A picking shelf stands on four posts and must bolt to a robot's flat deck. I need the piece that joins the two posts on each side to the deck, 600 a year.

The posts are 30 mm square steel tube with 1.5 mm walls. They stand on the deck, 365 mm ahead of and behind the middle, with their inner faces in one line. The deck has two M10 bolts for each side, 342 mm ahead and behind, 21 mm inward from that line. Their washers are 20 mm across, and a hex key must reach them from above.

The shelf weighs 21 kg and carries 50 kg about half a metre up, through stops of 1.5 m/s². It is taken off now and then for other loads. The space between the two sides is free.

The piece needs an upright face to weld to the posts and a flat one to bolt down. Steel angle has both, so I saw it from 35 x 35 x 4 mm stock. Mild steel welds well to the posts.

It is 760 mm long, which brings its ends flush with the outer faces of the posts. The upright leg lies along their inner faces and gives each a 35 mm high joint. The other leg points inward over the bolts.

Two 11 mm holes take the M10 bolts, 21 mm from the angle's back. A 20 mm washer then sits 7 mm clear of the upright leg and 4 mm inside the free edge, and a key reaches the bolt from above.

The loads are small: 71 kg at 1.5 m/s² is 107 N. Stock of 4 mm is chosen for sound welds and a stiff foot under the bolt heads, not for strength.

CAD program (CadQuery, mm):

```python
"""Foot rail."""

import cadquery as cq

TUBE = 30
POST_X = 197
POST_Y = 365
FOOT, FOOT_T, SHELF_BOLT_X, SHELF_BOLT_Y = 35, 4, 161, 342  # posts and bolts are placed from the deck's middle, X across and Y ahead or behind; the rail itself is drawn along x
CLEAR = {3: 3.4, 4: 4.5, 5: 5.5, 6: 6.6, 8: 9, 10: 11}  # clearance holes

rail = (
    cq.Workplane("YZ")
    .polyline([(0, 0), (FOOT, 0), (FOOT, FOOT_T), (FOOT_T, FOOT_T), (FOOT_T, FOOT), (0, FOOT)])
    .close()
    .extrude(POST_Y + TUBE / 2, both=True)
    .copyWorkplane(cq.Workplane("XY", origin=(0, 0, FOOT_T)))
    .pushPoints([(way * SHELF_BOLT_Y, POST_X - TUBE / 2 - SHELF_BOLT_X) for way in (-1, 1)])
    .hole(CLEAR[10])
)

result = rail
```
